This part roofs the base of a bench reagent dispenser and keeps spills off the electrics; 1,000 a year. Datum: bench, mid-plane, outside of the chassis's front wall; x right, y back, z up.

- Chassis: 344 wide, 306.5 deep. Flanges at z = 80 hold M3 nuts at (158.3, 168.5), (-158.3, 148.5), (-65, 297.8) and (45, 297.8). Its front is 57 high; side vents reach z = 56.5.
- Stage and lift rise through within x -99 to 150.1, y 134 to 256. The carrier's underside sweeps over at z = 87.
- Mains inlet and switch: x below -88, y over 286.
- A hood, 333 wide, stands on the deck from y = 127.5 to 306, with a post in its front wall at x -47 to -44.8. Its four lugs, 10 x 22 and 12 high, lie along its walls under the screws to the chassis's nuts, centred at (158.3, 163.5), (-158.3, 153.5), (-60, 297.8) and (50, 297.8). Keep them from turning.
- A waste vessel, 64 wide, slides in from the front along x = -16.5 to y = 111, its foot at z = 60. Hold down its runners, 67.2 across and 2.4 high, and latch its sprung beads at y = -2.

It is wiped with 70% ethanol. People may lift the 9.1 kg instrument by its edges.

Roof, gutters and vessel bay are one injection moulding in flame-retardant PC-ABS, since mains parts lie beneath. Most walls are 3 mm, with at least 1° draft.

Two ring grooves, 9 mm wide and 2.5 mm deep, drain into the bay. The underside follows them, so 3 mm remains below. The bay has a closed floor and an open front, so spills run out forward instead of inside.

A kerb 7 mm high surrounds the opening for stage and lift. Its front drops to 3 mm, because the carrier passes 4 mm above the deck. The opening spares the rear left corner, which stays closed over inlet and switch.

The bay is 64.4 mm wide at its floor, so the runners reach 1.4 mm under each wall. Those undercuts need slides in the mould, and have only 0.6° of draft along them. Shallow pockets take the beads.

Side skirts end at z = 65, clear of the vents. The front apron runs down to z = 6, because the chassis's front is low. Lifting puts 9.1 x 9.81 / 4 = 22 N on each screw point on average.

The part in build123d (millimetres):

```python
"""Deck. The origin lies at bench height in the mid-plane, 150 behind the outside of the chassis's front wall; x right, y back, z up."""

from functools import cache
from math import radians, tan
from build123d import *

X = Vector(1, 0, 0)
Z = Vector(0, 0, 1)
CUT = Mode.SUBTRACT
WALL, DRAFT = 3, 1
SHUT_OFF = 3.5  # the lean of edges that a mould's parting climbs
DECK_X, DECK_FRONT, DECK_BOW, DECK_REAR, DECK_Z, FOOT_H = 177.5, -161, 7, 162, 83, 6
SKIRT_Y, SKIRT_Z = -107, 65
WELL, MAINS_ROOF = (-114, 151, -17.2, 140.5), (-55, 110)  # the deck's opening under the hood, and the corner that it spares
KERB_T, KERB_Z, SILL_Z, SPRUE = 2, DECK_Z + 7, DECK_Z + 3, (-135, 40)
GROOVE_DEPTH, OUTLET_Y = 2.5, -61
HOOD_X = 166.5
HOOD_FRONT = -22.5
OPENING_X = (-122, -47.5)
FLANGE_Z = DECK_Z - WALL
LUG_PITCH = 10
LUGS = [Pos(158.3, 8.5, DECK_Z), Pos(-158.3, 8.5, DECK_Z) * Rot(Z=180), *(Pos(x, 147.8, DECK_Z) * Rot(Z=90) for x in (-55, 55))]  # rear pair
DECK_SCREWS = [(lug * Pos(0, LUG_PITCH, 0)).position for lug in LUGS]
TIP_X = -16.5
VESSEL = Pos(TIP_X, -197, 85)
VESSEL_X = 31.5
VESSEL_L = 158
VESSEL_H = 25
SNAP_Y = 47
BAY_Z = VESSEL.position.Z - VESSEL_H
RUNNER_X = 33.6
RUNNER_Y = (58, 88)
RUNNER_H = 2.4
BEAD_H, BEAD_HOLD, BEAD_LEAD = 2.25, 35, 20
BAY_REAR, GATE_ROOM = VESSEL.position.Y + VESSEL_L + 0.5, 0.8  # a pocket in the bay's rear wall clears the vessel's gate


def facing(point, normal):
    return Plane(Vector(point), z_dir=normal).location


def shape(*corners):
    """A face through corners (x, y) or (x, y, radius)."""
    with BuildSketch() as sketch:
        Polygon(*[c[:2] for c in corners], align=None)
        for c in corners:
            if c[2:] and c[2]:
                fillet(sketch.vertices().sort_by_distance((*c[:2], 0))[0], c[2])
    face = sketch.face()
    return face if face.normal_at().Z > 0 else -face


def rect(x0, x1, y0, y1, r=0):
    return shape((x0, y0, r), (x1, y0, r), (x1, y1, r), (x0, y1, r))


def disc(x, y, d):
    return Pos(x, y) * Face(Wire.make_circle(d / 2))


def raise_z(face, z0, z1, draft=0, mode=Mode.ADD):
    """Extrudes a plan from z0 to z1; a positive draft narrows it on the way."""
    extrude(Pos(Z=z0) * (face if z1 > z0 else -face), abs(z1 - z0), taper=draft, mode=mode)


def push_x(face, x0, x1, mode=Mode.ADD):
    """Extrudes a side view (y, z) from x0 to x1."""
    extrude(Pos(X=x0) * (Plane.YZ * face), x1 - x0, dir=X, mode=mode)


def block(x0, x1, y0, y1, z0, z1, mode=Mode.ADD):
    with Locations(((x0 + x1) / 2, (y0 + y1) / 2, (z0 + z1) / 2)):
        Box(abs(x1 - x0), abs(y1 - y0), abs(z1 - z0), mode=mode)


def drill(points, along, *steps):
    """Holes at the points, in steps of (diameter, depth)."""
    for d, depth in steps:
        with Locations(*[facing(p, along) for p in points]):
            Cylinder(d / 2, depth, align=(Align.CENTER, Align.CENTER, Align.MIN), mode=CUT)


def creases(part):
    """The sharp edges of a body, without those of its underside."""
    low, faces = part.bounding_box().min.Z + 0.01, part.faces()
    normals = lambda edge: [f.normal_at(edge @ 0.5) for f in faces if edge in f.edges()]
    return [e for e in part.edges() if (e @ 0.5).Z > low and len(n := normals(e)) == 2 and n[0].get_angle(n[1]) > 5]


@cache
def deck_body(inset):
    x, front, rear, top = DECK_X - inset, DECK_FRONT + inset, DECK_REAR - inset, DECK_Z - inset
    bay, floor = VESSEL_X + 0.7 + 1.4 * inset, BAY_Z - inset
    with BuildPart() as body:
        with BuildSketch(Plane.XY.offset(FOOT_H)):
            with BuildLine():
                Polyline((x, front), (x, rear), (-x, rear), (-x, front))
                ThreePointArc((-x, front), (0, front - DECK_BOW), (x, front))
            make_face()
        extrude(amount=top - FOOT_H, taper=DRAFT)
        fillet(body.edges().group_by(Axis.Z)[-1].sort_by(Axis.Y)[0], 14 - inset)
        fillet(creases(body.part), 7 - inset)
        raise_z(rect(TIP_X - bay, TIP_X + bay, -190, BAY_REAR + inset, 6 + inset), floor, DECK_Z + 1, -2, CUT)
    return body.part


def spill_grooves(grow=0):
    """The rings round the two fields of the deck."""
    fields = [(-161, TIP_X - 38), (TIP_X + 38, 161)]
    return [(rect(a - grow, b + grow, -145 - grow, -42 + grow, 12 + grow) - rect(a + 9 + grow, b - 9 - grow, -136 + grow, -51 - grow, 5 - grow)).face() for a, b in fields]


def spill_outlets(grow=0):
    """The channel that leads both grooves into the vessel's bay."""
    return rect(TIP_X - 44, TIP_X + 44, OUTLET_Y - 1.5 - grow, OUTLET_Y + 1.5 + grow)


def well(grow=0):
    left, right, front, rear = WELL[0] - grow, WELL[1] + grow, WELL[2] - grow, WELL[3] + grow
    x, y, r = MAINS_ROOF[0] - grow, MAINS_ROOF[1] + grow, 4 + grow
    return shape((left, front, r), (right, front, r), (right, rear, r), (x, rear, r), (x, y, 6 - grow), (left, y, r))


def snap_bead(side):
    """In the vessel's plan: a steep face that holds, and a flat one that leads in"""
    hold, lead = (BEAD_H / tan(radians(a)) for a in (BEAD_HOLD, BEAD_LEAD))
    corners = [(-1, -2 - hold), (0, -2 - hold), (BEAD_H, -2), (BEAD_H, -1), (0, lead - 1), (-1, lead - 1)]
    return shape(*[(side * (VESSEL_X + x), SNAP_Y + y) for x, y in corners])


def runner_grooves():
    """The undercuts at the foot of the bay's walls that hold the vessel down"""
    with BuildPart() as grooves:
        for y in (-10, RUNNER_Y[1] + 2):
            play = 0.3 + (RUNNER_Y[1] - y) * tan(radians(0.6))
            with BuildSketch(Plane.XZ.offset(-y)):
                add(rect(-RUNNER_X - play, RUNNER_X + play, -VESSEL_H, RUNNER_H + play - VESSEL_H))
        loft(ruled=True)
    return VESSEL * grooves.part


@cache
def deck_skin():
    with BuildPart() as kerb:  # keeps spills out all round, low in front for the carrier; it backs the hood's post and keys its lugs
        raise_z(well(KERB_T), DECK_Z, KERB_Z, DRAFT)
        raise_z(rect(-HOOD_X, HOOD_X, HOOD_FRONT, WELL[2] + 6), SILL_Z, KERB_Z + 1, -30, CUT)
    with BuildPart() as skin:
        add(deck_body(0))
        for ring in spill_grooves():
            raise_z(ring, DECK_Z, DECK_Z - GROOVE_DEPTH, 50, CUT)
        raise_z(spill_outlets(), DECK_Z, DECK_Z - GROOVE_DEPTH, 15, CUT)
        add(kerb.part)
        fillet([e for e in skin.edges().filter_by_position(Axis.Z, DECK_Z - 0.01, DECK_Z + 0.01) if well(KERB_T + 1).is_inside(e @ 0.5 - Z * DECK_Z)], KERB_T / 2)
        for lug in LUGS:  # the round stops at the seats of the lugs and of the hood's post
            raise_z(Pos(Z=-DECK_Z) * lug * rect(-5.25, 0, -7, 17), DECK_Z, SILL_Z, mode=CUT)
        block(OPENING_X[1] - 1, OPENING_X[1] + 4, HOOD_FRONT, HOOD_FRONT + WALL + 0.25, DECK_Z, SILL_Z, CUT)
        raise_z(Pos(Z=-DECK_Z) * LUGS[1] * rect(-7.3, -5.3, -6, 16), DECK_Z, SILL_Z, DRAFT)  # keys the left lug
        raise_z(disc(*SPRUE, 13), DECK_Z, KERB_Z, 20)  # stub of the sprue, under the hood
        for side in (-1, 1):
            raise_z(Pos(TIP_X, VESSEL.position.Y) * snap_bead(side), BAY_Z + 1, DECK_Z + 1, -DRAFT, CUT)
        add(runner_grooves(), mode=CUT)
        raise_z(shape((TIP_X - 9, BAY_REAR - 1), (TIP_X + 9, BAY_REAR - 1), (TIP_X + 5, BAY_REAR + GATE_ROOM), (TIP_X - 5, BAY_REAR + GATE_ROOM)), BAY_Z, DECK_Z + 1, -DRAFT, CUT)
    return skin.part


def below_skirts():
    lean = SKIRT_Z / 2 * tan(radians(SHUT_OFF))
    with BuildPart() as room:
        push_x(shape((SKIRT_Y - lean, 0), (220, 0), (220, SKIRT_Z), (SKIRT_Y + lean, SKIRT_Z, 7)), -220, 220)
        block(-HOOD_X, HOOD_X, DECK_FRONT, 0, 0, DECK_Z, CUT)  # spares the bay
    return room.part


with BuildPart() as room:
    add(deck_body(WALL))
    fillet(creases(room.part), WALL / 3)  # round the bay
    for ring in (*spill_grooves(1), spill_outlets(3.5)):
        raise_z(ring, FLANGE_Z, FLANGE_Z - GROOVE_DEPTH, 45, CUT)
with BuildPart() as deck:
    add(deck_skin())
    add(room.part, mode=CUT)
    add(below_skirts(), mode=CUT)
    raise_z(well(), FLANGE_Z - 1, KERB_Z + 1, DRAFT, CUT)
    raise_z(disc(*SPRUE, 9), FLANGE_Z, KERB_Z - WALL, 20, CUT)
    drill(DECK_SCREWS, -Z, (3.6, WALL))

result = deck.part
```
